Where two links of a robot finger meet, a fork swings up to 90° on a hardened shaft, 3.96 mm across. Each cheek of the fork needs a bearing.

Take the middle of the joint as zero. The other link's tongue reaches 3.8 mm to each side. The aluminium cheek runs from 4.1 to 7.6 mm and is reamed to 6 mm; its outer face may be counterbored up to 8 mm across. A cap on the shaft, 7.5 mm across, starts at 7.7 mm and mustn't rub on aluminium.

The closing cord's pull and the push of the gripped part together load the joint with up to 650 N, shared by two bearings, in slow swings with long holds. The bearing should also keep the tongue in the middle, so that aluminium never rubs on aluminium. The joint is open to hall dust and gets grease at service. We need 160 a year.

Slow swings under a heavy, steady load suit a plain bush better than a ball bearing. Each carries 325 N on about 4 × 3.4 mm, or 24 MPa, which greased phosphor bronze on a hardened shaft stands well.

The bush is 3.7 mm long, from 3.9 to 7.6 mm. Its inner end stands 0.2 mm proud of the cheek and leaves 0.1 mm to the tongue, so bronze does the centring. At the outer end a flange, 7.2 mm across and 0.6 mm thick, lies in the counterbore. It stops the bush when that is pressed in and gives the cap a bronze face to run against.

The outside is 6.03 mm for a press fit in the reamed hole, with a 0.3 mm chamfer to start it. The bore is 4 mm, 0.04 mm over the shaft, and is chamfered at the flange end for the shaft's entry. Pressing the bush in closes the bore by about 0.013 mm, so the shaft still runs free, with about 0.027 mm of play.

All of it is round about one axis, so it is turned from bar.

CAD program (build123d, mm):

```python
"""Joint bush. z = 0 is its inner end, 3.9 mm from the middle of the joint; z points outward, to the flange."""

from build123d import *

TONGUE_HALF = 3.8
FORK_OUT = 7.6
PRESS = 0.02
JOURNAL_D = 4
BUSH_D = 6
BUSH_FLANGE = (7.2, 0.6)
END_PLAY = 0.1
LEAD_IN = 0.3


def outline(corners, plane=Plane.XY):
    """A sketch through corners (u, v), or (u, v, radius) where a corner is rounded."""
    with BuildSketch(plane) as sketch:
        with BuildLine():
            Polyline([c[:2] for c in corners], close=True)
        make_face()
        for corner in corners:
            if len(corner) == 3:
                fillet(sketch.vertices().sort_by_distance((*corner[:2], 0))[0], corner[2])
    return sketch.sketch


def flanged_bush(long):
    r, bore, flange, neck_at = (BUSH_D + 1.5 * PRESS) / 2, JOURNAL_D / 2, BUSH_FLANGE[0] / 2, long - BUSH_FLANGE[1]
    return [(bore, 0), (r - LEAD_IN, 0), (r, LEAD_IN), (r, neck_at), (flange, neck_at), (flange, long), (bore + LEAD_IN, long), (bore, long - LEAD_IN)]


JOINT_BUSH_IN = TONGUE_HALF + END_PLAY
JOINT_BUSH = flanged_bush(FORK_OUT - JOINT_BUSH_IN)
corners = JOINT_BUSH

with BuildPart() as piece:
    revolve(outline(corners, Plane.XZ), Axis.Z)

result = piece.part
```
